We need the socket that holds a wheel's fixed axle in the side frame of a facade-washing robot. The frame arm is a 50 mm square steel tube. Take its inner face as x = 0, so its outer face is x = 50.

The axle's shank is 24.7 mm in diameter and 70 mm long. Its 30 mm shoulder must stop at x = 75, and an M6 cross bolt passes through the axle 12 mm inside that shoulder. The wheel's centre is 150 mm outside the shoulder and carries 1.8 kN in a bump on the ground. Crews pull the axle out for transport, so it must slide by hand. The machine works outdoors and wet. Quantity: 90 a year.

The axle pries on its socket. Over a 70 mm shank, 1.8 kN at 150 mm becomes 1.8 x (1 + 150/70) = 5.7 kN at the mouth. The mouth stands 25 mm outside the arm, which gives 141 N m at the arm's face.

I saw the sleeve from drawn S355 tube, 32 mm outside and 25 mm inside. Its section modulus is 2.0 cm³, so the stress is 70 MPa. The drawn bore leaves the shank 0.3 mm of play and needs no boring. It is masked when the frame is painted. That leaves it bare steel, which would rust in the wet and grip the axle, so it is greased before the axle first goes in and again each time the axle is refitted. The program's notes call for both.

At 75 mm long, the sleeve runs from the shoulder to the arm's inner face. It passes through both walls of the tube and can be welded to each, so the arm takes the moment as a couple and not through one thin wall. One 6.6 mm hole, drilled across 12 mm from the outer end, takes the bolt.

CAD program (build123d, mm):

```python
"""Axle sleeve.

z = 0 is the outer end, where the axle's shoulder stops, and z runs inward to the arm's inner face: the brief's x is 75 - z.
Mask the bore when the frame is painted. Grease it before the axle first goes in, and each time the axle is refitted.
"""

from build123d import *

X, Y, Z = Vector(1, 0, 0), Vector(0, 1, 0), Vector(0, 0, 1)
ORIGIN = Vector(0, 0, 0)
CUT = Mode.SUBTRACT
STANDING = (Align.CENTER, Align.CENTER, Align.MIN)
CLEAR = {3: 3.4, 4: 4.5, 5: 5.5, 6: 6.6, 8: 9, 10: 11, 12: 13.5}
AXLE_D = 25
AXLE_BOLT_IN = 12
SLEEVE_D = 32
SLEEVE_L = 75


def at(origin, z=Z, x=None):
    """The place at origin with its z axis, and if given its x axis, along these directions."""
    z = Vector(z).normalized()
    return Plane(origin, x_dir=x if x is not None else Y if abs(z.X) > 0.99 else X - z * z.X, z_dir=z).location


def rod(d, start, way, length, mode=Mode.ADD):
    with Locations(at(start, way)):
        Cylinder(d / 2, length, align=STANDING, mode=mode)


def drill(d, spots, way, depth):
    with Locations(*[at(spot, way) for spot in spots]):
        Cylinder(d / 2, depth, align=STANDING, mode=CUT)


def round_tube(d, bore, length):
    rod(d, ORIGIN, Z, length)
    rod(bore, ORIGIN, Z, length, CUT)


length = SLEEVE_L

with BuildPart() as tube:
    round_tube(SLEEVE_D, AXLE_D, length)
    drill(CLEAR[6], [(-SLEEVE_D / 2, 0, AXLE_BOLT_IN)], X, SLEEVE_D)

result = tube.part
```
